Please design the body-side half of the folding joint in a drone's arm. Datum, in mm: x out along the arm from the joint's face, y towards the pivot, z along the pivot.

- An aluminium root tube, 30 outside, comes from inboard and ends at x = −12. Three leads and a 6 mm hose run through it and on through the joint.
- The pivot is an M5 bolt at x = 0, y = 27. The outer half's knuckle, with its rubber washers, fills 34 along it and folds by up to 128°, where your half must stop it.
- The outer half's barrel, 36 across, starts at x = 0.
- A locking sleeve screws over both halves from outboard: thread 44 × 5, 1.8 deep, from x = 10 to 32, then a cone from 41.8 to 38.8 across at x = 36. The outer half carries thread and cone at +y; yours carries the rest.

Locked, the joint takes 36 N m from rotor thrust. Unlocked, a hand may put 50 N on the motor, 308 out. Outdoors; 6,000 a year.

Three jobs meet here: hold the tube, carry the pivot and offer half a thread. One moulding in PA6-GF30 does all three.

The socket takes 54 mm of the tube, which is bonded in and held by six 3.2 mm rivets. Its wall grows from 3 mm at the mouth to 4 mm near the joint, where the tube ends and the moulding carries the bending alone.

Two lugs grow out of the socket along their length, because unlocked they carry the arm alone. With the hand pushing along the pivot, its 50 × 0.308 = 15 N m becomes about 400 N at each lug, or 18 MPa on the bolt's bearing area. Bending at their roots is higher and needs a load test. A face between the lugs stops the knuckle at 128°. The force there has a lever arm of at most 8.6 mm about the pivot, so a hand that pushes the folded arm on against it puts at least 15.4 / 0.0086 = 1,800 N on the face, and about 900 N or 41 MPa on each lug. That is the hardest case for lugs and stop, and the load test must include it.

At −y a half-round tongue reaches over the other barrel to x = 36 with its half of the thread and cone. As it is only half a thread, a slide can form it. The pivot is drilled through both lugs in one pass, so that the holes line up.

The part in FreeCAD (millimetres):

```python
"""Inner hinge. Socket for the root tube, two lugs for the pin, and a tongue that carries half of the sleeve's thread."""

import math
import FreeCAD as App
import Part
from FreeCAD import Vector

TUBE_D = 30
ROOT_TUBE = (-44, 78)  # from and to, along the arm from the drone's body, whose side lies HINGE_AT inboard of the joint's face (x = 0)
HINGE_AT, PIVOT_Y, PIVOT_D = 90, 27, 5
FOLD = 128
SOCKET_D = 38
SOCKET_LENGTH = 66
BARREL_D = 36
LUG_GAP = 34
LUG_T = 4.4
LUG_R = 7.5
LUG_ROOT = (9, 13)  # from and to, off the arm's axis: here the lugs grow out of the socket, along their whole length
THREAD_D, THREAD_PITCH, THREAD_DEPTH, THREAD_SPAN, THREAD_PLAY, THREAD_FLANK = 44, 5, 1.8, (10, 32), 0.15, 15  # a stub trapezoidal thread
RIVET_X = (-54, -24)
RIVET_HOLE = 3.3
UP, DOWN = Vector(0, 0, 1), Vector(0, 0, -1)
SEAM = 53  # about x, from y: puts the seams of turned faces under the root of a lug


def tan(degrees):
    return math.tan(math.radians(degrees))


def outline(points):
    """A flat face with the given corners."""
    return Part.Face(Part.makePolygon([*points, points[0]]))


def turn(profile):
    """Revolves (radius, height) points about the arm's axis."""
    face = outline([Vector(x, r, 0) for r, x in profile])
    return face.revolve(Vector(0, 0, 0), Vector(1, 0, 0), 360).rotated(Vector(0, 0, 0), Vector(1, 0, 0), SEAM)


def peg(start, along, d, length):
    return Part.makeCylinder(d / 2, length, start, along)


def drafted(y, z, heights, draft, widest=None):
    """A rectangle drawn through heights along x, its sides leaning in from the widest one (the first, if none is named)."""
    widest = heights[0] if widest is None else widest
    rings = []
    for x in heights:
        inset = abs(x - widest) * tan(draft)
        y0, y1 = y[0] + inset, y[1] - inset
        z0, z1 = z[0] + inset, z[1] - inset
        rings.append([Vector(x, y0, z0), Vector(x, y1, z0), Vector(x, y1, z1), Vector(x, y0, z1)])
    loops = [rings[0], rings[-1]] + [[a[k - 1], a[k], b[k], b[k - 1]] for a, b in zip(rings, rings[1:]) for k in range(4)]
    return Part.Solid(Part.Shell([outline(loop) for loop in loops]))


RIVET_WAYS = [UP, DOWN, Vector(0, 1, 0)]

GROOVE_FROM = THREAD_SPAN[0] + 0.8  # well ahead of the sleeve's ridge, which must never meet the groove's end
CONE = [(BARREL_D / 2 + 2.9, THREAD_SPAN[1]), (BARREL_D / 2 + 1.4, THREAD_SPAN[1] + 4)]  # on both halves: the sleeve wedges them together
CREST = [(THREAD_D / 2 + 0.2, 0), (THREAD_D / 2 - 0.07, THREAD_SPAN[1] - 1.5)]
TONGUE_BORE = [(BARREL_D / 2 + 0.2, 0), (BARREL_D / 2 + 0.55, CONE[1][1])]


def hinge_groove():
    """The half turns of a right-handed trapezoidal groove that lie on the tongue's side, below y = 0."""
    crest = THREAD_D / 2
    # its wide side, its middle, where width is taken, and its narrow side
    wide, middle, narrow = crest + 0.6, crest - THREAD_DEPTH / 2, crest - THREAD_DEPTH
    width = THREAD_PITCH / 2 + THREAD_PLAY
    flank = [(r, width / 2 + way * abs(r - middle) * tan(THREAD_FLANK)) for r, way in ((wide, 1), (narrow, -1))]
    corners = [Vector(r, 0, z) for r, z in [*flank, *((r, -z) for r, z in reversed(flank))]]
    section = Part.makePolygon([*corners, corners[0]])
    helix = Part.makeHelix(THREAD_PITCH, THREAD_PITCH / 2, middle)
    half_turn = Part.Wire(helix.Edges).makePipeShell([section], True, True)
    x_out = App.Rotation(Vector(0, 1, 0), 90) * App.Rotation(Vector(0, 0, 1), 180)  # turns a piece's z out along the arm
    return [
        half_turn.transformed(App.Placement(Vector(GROOVE_FROM + (k + 0.5) * THREAD_PITCH, 0, 0), x_out).toMatrix())
        for k in range(5)
    ]


def fold_stop(offset=0):
    """A block behind the face that the knuckle meets when the arm is folded."""
    block = Part.makeBox(100, 200, 100, Vector(LUG_R - 0.5 + offset, -100, -50))
    return block.rotated(Vector(0, 0, 0), UP, FOLD + 90).translated(Vector(0, PIVOT_Y, 0))


def knuckle_room():
    y, z = (8, PIVOT_Y + LUG_R + 2), (-LUG_GAP / 2, LUG_GAP / 2)
    return [drafted(y, z, (12, -17), 0.6).cut(fold_stop()), drafted(y, z, (12, 0), 0.6)]


seat, socket, stop = TUBE_D / 2 + 0.03, SOCKET_D / 2, ROOT_TUBE[1] - HINGE_AT
lug_top = LUG_GAP / 2 + LUG_T

# lugs
hinge = drafted((0, PIVOT_Y + LUG_R + 1), (-lug_top, lug_top), (-17, 0, LUG_R + 1), 0.6, widest=0)
corners = [(0, PIVOT_Y + LUG_R), (-16, PIVOT_Y + 3), (-16.5, LUG_ROOT[0] + 0.3), (0, LUG_ROOT[0]), (0, 14), (LUG_R - 0.7, PIVOT_Y - 3)]
lug = outline([Vector(x, y, -lug_top - 1) for x, y in corners]).extrude(Vector(0, 0, 2 * (lug_top + 1)))
lug = lug.fuse(peg(Vector(0, PIVOT_Y, lug_top + 1), DOWN, 2 * LUG_R, 2 * (lug_top + 1))).removeSplitter()
hinge = hinge.common(lug)
for room in knuckle_room():
    hinge = hinge.cut(room)
pocket = drafted((LUG_ROOT[1], 50), (1.5, LUG_GAP / 2), (-4, -20), -1).common(fold_stop(3.5))
hinge = hinge.cut(pocket).cut(pocket.mirror(Vector(0, 0, 0), UP))

# socket
hinge = hinge.fuse(turn([
    (0, -SOCKET_LENGTH), (socket - 1, -SOCKET_LENGTH), (socket - 0.5, -SOCKET_LENGTH + 0.5),
    (socket, -12), (socket + 0.6, -6), (socket + 0.8, 0), (0, 0),
])).removeSplitter()

# tongue
tongue = turn([(socket - 1, -8), (CREST[0][0], -2), *CREST, *CONE, *TONGUE_BORE[::-1], (socket - 2, 0)])
tongue = tongue.common(drafted((-60, -0.1), (-60, 60), (-9, 0, 80), 0.6, widest=0))
for groove in hinge_groove():
    tongue = tongue.cut(groove)
hinge = hinge.fuse(tongue).removeSplitter()

# seat of the root tube
hinge = hinge.cut(turn([
    (0, -SOCKET_LENGTH), (seat + 1, -SOCKET_LENGTH), (seat + 0.48, -SOCKET_LENGTH + 0.5),
    (seat, stop), (seat - 1.2, stop), (seat + 0.8, 0), (0, 0),
]))

# holes for the pin and the rivets
hinge = hinge.cut(peg(Vector(0, PIVOT_Y, -30), UP, PIVOT_D + 0.03, 60))
for x in RIVET_X:
    for along in RIVET_WAYS:
        hinge = hinge.cut(peg(Vector(x, 0, 0), along, RIVET_HOLE, socket + 1))

result = hinge.removeSplitter()
Part.show(result)
```
